End stop for the sliding handle of a bench vise, fitted after the handle has been passed through the screw's head.

- The handle is a 12 mm rod. It ends in a shoulder and a 7.9 mm spigot, which is long enough to be spread over the outside of a knob up to 10 mm long.
- The knob must not pass the 12.5 mm hole in the screw's head, even when the upright handle drops onto it.
- A hand pushes on it sideways with up to 400 N, and often slides over it, so there must be no sharp edges.
- Nothing may reach further than 14 mm from the handle's axis.
- It should match the 17.5 mm ball at the handle's other end. Damp workshop air.
- Number needed: 4,000 a year.

The knob is a 17.5 mm ball cut flat on both sides to a length of 10 mm. The inner flat, about 14.4 mm across, sits square on the rod's shoulder and is already wider than the 12.5 mm hole it has to stop at. The round flank is comfortable in the hand and stays well inside the 14 mm limit.

An 8 mm bore slips over the spigot. At the outer end a 90 degree countersink, 11.5 mm wide and 1.75 deep, takes the spread metal, so the riveted end finishes flush and cannot pull back through.

Only the spigot is deformed in riveting. The knob can therefore be a free-cutting steel, 11SMnPb30, which is quick to turn and drill from bar in one clamping. It is tumbled to take off the edges and zinc plated.

The part in OpenSCAD (millimetres):

```openscad
// Handle knob.

$fn = 96;

BALL_D = 17.5;
BALL_TIP = 5;
KNOB_HOLE = 8;
KNOB_SINK = 11.5;

eps = 0.01;

module make_ball() {
    intersection() {
        sphere(d = BALL_D);
        cube([BALL_D, BALL_D, 2 * BALL_TIP], center = true);
    }
}

module knob() {
    difference() {
        make_ball();

        // through hole
        cylinder(d = KNOB_HOLE, h = 2 * BALL_TIP + 2 * eps, center = true);

        // 90 degree countersink: the depth of the cone equals its radius
        translate([0, 0, BALL_TIP - KNOB_SINK / 2])
            cylinder(r1 = 0, r2 = KNOB_SINK / 2 + eps, h = KNOB_SINK / 2 + eps);
    }
}

knob();
```
